At the driven end of a screw slide, this plate holds a 10 × 26 × 16 bearing pair against 900 N of peak thrust. Its datum is the end of the slide's spine: y from the middle, z from the top face. The slide is 80 wide and its spine 15 thick, with M5 threads at y −19 and 25 and 4 mm dowels at y −32 and 12, all at z −7.5. The ball screw lies at y −19, z 17, and the pair starts 3.5 mm out from the spine's end. A 0.5 mm shim and a motor bracket's 2 mm spigot close the seat; the bracket's M4 screws lie on a 46 mm circle. A rubber buffer (M4) meets the carriage at y 20, z 38. The carriage runs up to z 43 under a flat cover, screwed on at y −19 and 33; side skirts take M3 at z 8 and 25. Mist gets in. Ten a year.

Thickness adds up from the bearing: 3.5 mm of lip, 16 of bearings, 0.5 of shim and 2 of spigot make 22 mm. The lip stands on a 21 mm bore, so 900 N presses on 185 mm², about 5 MPa.

The plate is as wide as the slide, 80 mm, and rises to z 46, which holds the cover 3 mm over the carriage. It is milled from 6061 and anodised against the mist. Bearing seat and dowel hole are cut in the same set-up, since together they set the screw's line.

One dowel enters a round 4.02 mm hole. The other enters a slot 6 mm long that points at the first, so a small error in their spacing can't jam the joint. The M5 heads are sunk 13 mm, clear of the bracket that covers this face.

The model, in CadQuery:

```python
"""Drive end."""

import math
import cadquery as cq

SMALL_SERVO = dict(side=40, flange=5, pilot=30, circle=46, shaft=8, out=25)
SPINE_W = 80
SPINE_T = 15
GUIDE_Z = 5
BLOCK_H = 28
SCREW_Y = -19
SCREW_Z = 17
CARRIAGE_T = 10
CARRIAGE_Z = GUIDE_Z + BLOCK_H
SIDE_Z = CARRIAGE_Z + CARRIAGE_T / 2
DRIVE_T = 22
END_H = 46
PAIR_OD = 26
PAIR_LIP = 3.5
END_SCREWS = (-19, 25)
TOP_SCREWS = (-19, 33)
DOWEL_SLIP = 4.02
END_DOWELS = (-32, 12)
DOWEL_SLOT_L, DOWEL_SLOT_DEPTH = 6, 6.5  # the second dowel of a pair stands in a slot that points at the first
BUFFER_Y = 20
SIDE_SKIRT_ZS = (8, 25)
PITCH = {3: 0.5, 4: 0.7, 5: 0.8, 6: 1, 8: 1.25, 12: 1.75}
CLEAR = {3: 3.4, 4: 4.5, 5: 5.5, 6: 6.6, 8: 9, 12: 13.5}
SINK = {4: 8, 5: 10, 6: 11}
LEAD_IN = 0.5


def ring_of(circle, count, start=45):
    return [(circle / 2 * math.cos(a), circle / 2 * math.sin(a)) for a in (math.radians(start + k * 360 / count) for k in range(count))]


def tap(body, face, points, d, depth):
    """Blind threads; the core hole runs three pitches further."""
    return (
        body.copyWorkplane(face)
        .pushPoints(points)
        .hole(d, depth)
        .pushPoints(points)
        .hole(round(d - PITCH[d] + 0.01, 1), depth + 3 * PITCH[d])
    )


END_SCREW_Z = -SPINE_T / 2
MOTOR_HOLES = ring_of(SMALL_SERVO["circle"], 4)

# Faces of the plate, each with its normal pointing out
outside = cq.Workplane("YZ", origin=(DRIVE_T, 0, 0))  # local (y, z)
inside = cq.Workplane("ZY")  # local (z, y)
top = cq.Workplane("XY", origin=(0, 0, END_H))  # local (x, y)
right = cq.Workplane("XZ", origin=(0, -SPINE_W / 2, 0))  # local (x, z)
left = cq.Workplane("ZX", origin=(0, SPINE_W / 2, 0))  # local (z, x)

end = cq.Workplane("XY").box(DRIVE_T, SPINE_W, SPINE_T + END_H, centered=(False, True, False)).translate((0, 0, -SPINE_T))

# Screws and dowels to the spine
end = (
    end.copyWorkplane(outside)
    .pushPoints([(y, END_SCREW_Z) for y in END_SCREWS])
    .cboreHole(CLEAR[5], SINK[5], 13)
    .pushPoints([(END_DOWELS[0], END_SCREW_Z)])
    .hole(DOWEL_SLIP)
)
# A blind slot whose flanks guide half a dowel
end = (
    end.copyWorkplane(inside)
    .pushPoints([(END_SCREW_Z, END_DOWELS[1])])
    .slot2D(DOWEL_SLOT_L, DOWEL_SLIP, 90)
    .cutBlind(-DOWEL_SLOT_DEPTH)
)

# Threads for the buffer, the top and the side skirts
end = tap(end, inside, [(SIDE_Z, BUFFER_Y)], 4, 8)
end = tap(end, top, [(DRIVE_T / 2, y) for y in TOP_SCREWS], 4, 8)
end = tap(end, right, [(DRIVE_T / 2, z) for z in SIDE_SKIRT_ZS], 3, 6)
end = tap(end, left, [(z, DRIVE_T / 2) for z in SIDE_SKIRT_ZS], 3, 6)

# Bearing seat with a lead-in chamfer, and the motor's threads around it
end = (
    end.copyWorkplane(outside)
    .pushPoints([(SCREW_Y, SCREW_Z)])
    .cskHole(PAIR_OD, PAIR_OD + 2 * LEAD_IN, 90, DRIVE_T - PAIR_LIP)
    .pushPoints([(SCREW_Y, SCREW_Z)])
    .hole(21)
)
end = tap(end, outside, [(SCREW_Y + u, SCREW_Z + v) for u, v in MOTOR_HOLES], 4, 11)

result = end
```
